Between the foot platform and the folding foot of a jumping stilt swings a rigid link, with its pivots 282 mm apart. At each end it straddles a part up to 43 mm wide, and an M8 bolt clamps it on to a sleeve 43.6 mm long. It swings 36° up toward the platform and carries up to 950 N in compression. It must also keep the foot in line sideways, since the spring gives little help. A rubber bump stop is mounted across its front, 71 mm from the upper pivot, and a socket must reach the stop's M6 nut from behind. Expect mud and rain. Yearly need: 4,000.

Compression hardly matters: at the pivot holes 950 / (2 × 3 × 15.6) is 10 MPa. Side stiffness sets the shape, so the link is a wide U of 3 mm 5052-H32 sheet, 43.6 mm inside and 49.6 mm outside, with a web that ties both walls together.

The web stops 38 mm short of the upper pivot and 24 mm short of the lower one, so that the platform and the foot can swing between the ears. The walls are deepest, 29 mm below the pivot line, at the lower end of the straight front edge that carries the bump stop. An 18 mm hole in the web lets a socket through to its nut. Six holes of 14 to 20 mm lighten each wall.

The blank is laser-cut and bent to a 3 mm inside radius. The pivot holes are drilled after bending, so that they line up. The stop's mount is welded on last, and the sheet needs no coating.

The part in CadQuery (millimetres):

```python
"""Link, lying along x: its upper pivot is at the origin, its lower one toward +x, its web toward +z and its front toward -z.

The three pivots below are points in the stilt's side view; top_pivot and foot_pivot are the spring's.
"""

from math import cos, radians, sin
import cadquery as cq

top_pivot = cq.Vector(0, 848)
link_pivot = cq.Vector(-208, 435)
foot_pivot = cq.Vector(-189, 49)
sheet, bend_r = 3, 3
corner = sheet + bend_r
inner_w = 35  # inside the channels of the platform and the foot
outer_w = inner_w + 2 * sheet
ear_gap = outer_w + 2.6  # inside the link
m8_hole = 8.4
roller_d = 16
foot_angle, top_angle, spring_r = 35, 119, 535
end_t = 10.5
overhang = (42, 32)
strip_t = 1
axle_angle = -40  # round the spring's centre
bracket_depth = 19
link_web, link_ear, link_front, web_ends = 11, 12, -19, (38, 24)
belly = [(14, -19.5), (112, -29), (165, -21)]
link_holes = [(97, -11, 20), (126, -10, 15), (155, -9, 15), (184, -8, 14), (213, -8, 14), (242, -8, 14)]
access_at = 74
access_d = 18


def way(angle):
    return cq.Vector(cos(radians(angle)), sin(radians(angle)))


def spring_face(depth):
    """Lower end, corner and upper end of the two straight ends of the spring, at a depth under its hollow face."""
    low = foot_pivot + way(foot_angle + 90) * (bracket_depth - depth)
    high = top_pivot + way(top_angle - 90) * (bracket_depth - end_t + depth)
    reach = (high - low).cross(way(top_angle)).z / sin(radians(top_angle - foot_angle))
    return low - way(foot_angle) * overhang[0], low + way(foot_angle) * reach, high + way(top_angle) * overhang[1]


spring_centre = spring_face(-spring_r)[1]
axle = spring_centre + way(axle_angle) * (spring_r - strip_t - roller_d / 2)
link_l = (axle - link_pivot).Length


def u_section(width, t, r):
    """The web of a channel with its two bends, across y; the walls hang down from the origin's height."""
    straight = width - 2 * (t + r)
    return (
        cq.Sketch()
        .slot(straight, 2 * (t + r))
        .slot(straight, 2 * r, mode="s")
        .push([(0, -(t + r) / 2)])
        .rect(width, t + r, mode="s")
        .reset()
    )


def walls(outline, gap, t):
    """Two walls of one outline, gap apart."""
    return (
        cq.Workplane("XZ", origin=(0, -gap / 2, 0))
        .placeSketch(outline)
        .extrude(t)
        .mirror("XZ", union=True)
    )


def link_wall():
    top = link_web - corner
    outline = [
        (0, -link_ear),
        *belly,
        (link_l - 35, link_front),
        (link_l, -link_ear),
        (link_l, link_ear),
        (link_l - web_ends[1] + 8, top),
        (link_l - web_ends[1], top),
        (web_ends[0], top),
        (web_ends[0] - 10, top - 4),
        (18, top - 4),
        (0, link_ear),
        (0, -link_ear),
    ]
    pivots = [(0, 0), (link_l, 0)]
    wall = cq.Sketch().polygon(outline).push(pivots).circle(link_ear).reset().clean()
    wall.push(pivots).circle(m8_hole / 2, mode="s").reset()
    for x, z, d in link_holes:
        wall.push([(x, z)]).circle(d / 2, mode="s").reset()
    return wall


section, wall = u_section(ear_gap + 2 * sheet, sheet, bend_r), link_wall()
web = (
    cq.Workplane("YZ", origin=(web_ends[0], 0, link_web - corner))
    .placeSketch(section)
    .extrude(link_l - sum(web_ends))
)
# for a socket on the bump stop's nut
access = cq.Workplane("XY", origin=(access_at, 0, 0)).circle(access_d / 2).extrude(link_web + 1)

result = walls(wall, ear_gap, sheet).union(web).cut(access)
```
